A handwheel shuts the jaws of a bar vise through this part.

- Datum: the inner face of a thrust bearing 51101 (12 mm bore, 9 mm thick), which takes the push.
- Outward from the datum: the bearing, a 14 mm wall with a 12 mm bore, then the handwheel's hub, 30 mm long with a 12 mm bore. An M6 set screw points inward at 14 mm into the hub.
- Inward: a nut, Tr16x4 left-hand, 40 mm long. Its centre travels from 109 to 264 mm.
- Nothing may reach beyond 300 mm. There is no support at that end.
- 100 N on a handle at 40 mm radius; 2,400 N of compression between nut and bearing.
- The thread must not run back when the handle is let go.
- Chips and cutting oil; 1,200 a year.

The screw is C45, turned from 16 mm bright bar, so the outside of the thread and the plain collar keep the bar's own surface.

- Journal: 11.95 mm and 50 mm long, through bearing and wall and some 27 mm into the hub. A flat 1 mm deep takes the set screw.
- The step from 12 to 16 mm bears on the thrust bearing: 2,400 N on 88 mm² is 27 MPa.
- The nut never comes nearer than 89 mm, so the first 76 mm stay plain. An 11 mm relief lets the threading tool start clear.
- The thread runs from 84 to 280 mm. With the jaws shut, 36 of the nut's 40 mm are engaged.

At the 11 mm relief, 4 N·m gives 15 MPa in torsion. Buckling over 264 mm would take about 20 kN, so the free end needs no bearing.

As the collar is as thick as the thread, the nut goes on from the far end.

The model, in FreeCAD:

```python
"""Lead screw."""

import FreeCAD as App
import Part
from FreeCAD import Vector

SCREW_D = 16
SCREW_THREAD = (84, 280)
SCREW_RELIEF = (11, 8)
JOURNAL_D = 12
JOURNAL_L = 50
LEAD_SCREW = [(JOURNAL_D - 0.05, -JOURNAL_L, 0), (SCREW_D, 0, SCREW_THREAD[0] - SCREW_RELIEF[1]), (SCREW_RELIEF[0], SCREW_THREAD[0] - SCREW_RELIEF[1], SCREW_THREAD[0]),
              (SCREW_D, *SCREW_THREAD), (SCREW_RELIEF[0], SCREW_THREAD[1], SCREW_THREAD[1] + SCREW_RELIEF[1])]
LEAD_FLAT = ((JOURNAL_D / 2 - 1, JOURNAL_D), (-14, 14), (-42, -32))


def shaft(sizes, edge=0.5):
    """A shaft of steps (d, from, to), with both ends chamfered."""
    steps = [Part.makeCylinder(d / 2, z1 - z0, Vector(0, 0, z0)) for d, z0, z1 in sizes]
    body = steps[0].multiFuse(steps[1:])
    ends = (sizes[0][1], sizes[-1][2])
    rims = [e for e in body.Edges if any(abs(e.CenterOfMass.z - z) < 1e-4 for z in ends)]
    return body.makeChamfer(edge, rims)


def block(x, y, z):
    return Part.makeBox(x[1] - x[0], y[1] - y[0], z[1] - z[0], Vector(x[0], y[0], z[0]))


result = shaft(LEAD_SCREW).cut(block(*LEAD_FLAT))
Part.show(result)
```
